Two worms on one lengthwise shaft drive a magnetic crawler's axles. Design the support for the shaft's front bearing, a 22 × 7 mm angular contact type, in a greased, closed housing. The shaft is lowered in from above with its bearings and supports already on it.

Datum: the shaft's axis and the bearing's inner end, forward positive. The bearing lies from 0 to 7. The housing offers a milled floor 11 mm above the axis, on both sides of a 40 mm opening. In it are M5 threads 29 mm to either side at +4.75, and a 3 mm dowel 36 mm to the left, standing 5 mm proud. A ledge 2.5 mm high crosses the floor at +9.5.

A worm wheel, 55 mm in diameter and 10 mm wide, turns below: its axis is 18 mm behind the datum and 35 mm under the shaft. A jam pushes the shaft forward with 24 N m / 0.026 m = 920 N. The worm's height decides its mesh. 300 a year.

Since the shaft comes in from above, the seat hangs from two ears, 6 mm thick, that land on the housing's floor. It is milled from 6061-T6. The ears' undersides and the 22 mm bore are cut in one set-up, so the 11 mm between them, and with it the worm's height, doesn't depend on re-clamping.

The bearing pushes forward on a lip 2.5 mm thick with an 18 mm hole. The seat is 9.5 mm thick and passes the thrust to the ledge. Because the ledge lies about 12 mm above the shaft, the thrust also tries to tip the seat. The two M5 screws hold that with 920 × 12 / 4.75 / 2 ≈ 1.2 kN each.

The dowel fits a slot that is 1.5 mm longer than it is wide. It sets the seat sideways only and leaves the ledge to set it lengthwise.

Round the bearing the wall is just 2.5 mm, because the worm wheel passes less than 1 mm away.

The part in CadQuery (millimetres):

```python
"""Front bearing seat.

Z points forward along the shaft and Y up, so +X is the crawler's left; the names left and right are as seen from its front.
"""

import cadquery as cq

AXLE_Z = 36
WORM_WHEEL_Z = 52
WORM_MODULE = 1
WORM_PITCH_D = 18
WORM_Z = AXLE_Z + (WORM_PITCH_D + WORM_MODULE * WORM_WHEEL_Z) / 2
SEAT_Z = 82
SEAT_T = 9.5
SEAT_R = 13.5
SEAT_EAR = 6
SEAT_EAR_R = 4.5
SEAT_LIP = 18
SEAT_SCREW_Y = 29
SEAT_DOWEL_Y = 36
SEAT_DOWEL_RIM = 4
BEARINGS = {"708": (8, 12.5, 22, 7), "686": (6, 8.2, 13, 5), "6001": (12, 17.1, 28, 8), "6801": (12, 14.9, 21, 5)}  # ISO 15: bore, inner ring, outside, width
CLEAR = {2.5: 2.9, 3: 3.4, 4: 4.5, 5: 5.5, 6: 6.6, 8: 9}
DOWEL_SLIP = 3.02
DOWEL_SLOT = 1.5  # between the centres of its ends
BOTH = (-1, 1)

depth = BEARINGS["708"][3]

ear = SEAT_Z - WORM_Z
left = -SEAT_SCREW_Y - SEAT_EAR
right = SEAT_DOWEL_Y + SEAT_DOWEL_RIM

part = (
    cq.Workplane("XY")
    .moveTo(-SEAT_R, 0)
    .threePointArc((0, -SEAT_R), (SEAT_R, 0))
    .lineTo(SEAT_R, ear)
    .lineTo(right, ear)
    .lineTo(right, ear + SEAT_EAR)
    .lineTo(left, ear + SEAT_EAR)
    .lineTo(left, ear)
    .lineTo(-SEAT_R, ear)
    .close()
    .extrude(SEAT_T)
)
# inner corners between the seat and its ears
part = (
    part.edges("|Z")
    .edges(cq.selectors.BoxSelector((-SEAT_R - 1, ear - 1, 0), (SEAT_R + 1, ear + 1, SEAT_T)))
    .fillet(SEAT_EAR_R)
)

# bearing pocket and the opening through its lip
part = part.cut(cq.Workplane("XY").circle(BEARINGS["708"][2] / 2).extrude(depth))
part = part.cut(cq.Workplane("XY").circle(SEAT_LIP / 2).extrude(SEAT_T))

# screw holes and dowel slot, down through the ears
ear_top = cq.Workplane("XZ", origin=(0, ear + SEAT_EAR, SEAT_T / 2))
screws = (
    ear_top.pushPoints([(s * SEAT_SCREW_Y, 0) for s in BOTH])
    .circle(CLEAR[5] / 2)
    .extrude(SEAT_EAR)
)
dowel = (
    ear_top.pushPoints([(SEAT_DOWEL_Y, 0)])
    .slot2D(DOWEL_SLOT + DOWEL_SLIP, DOWEL_SLIP, 90)
    .extrude(SEAT_EAR)
)

result = part.cut(screws).cut(dowel)
```
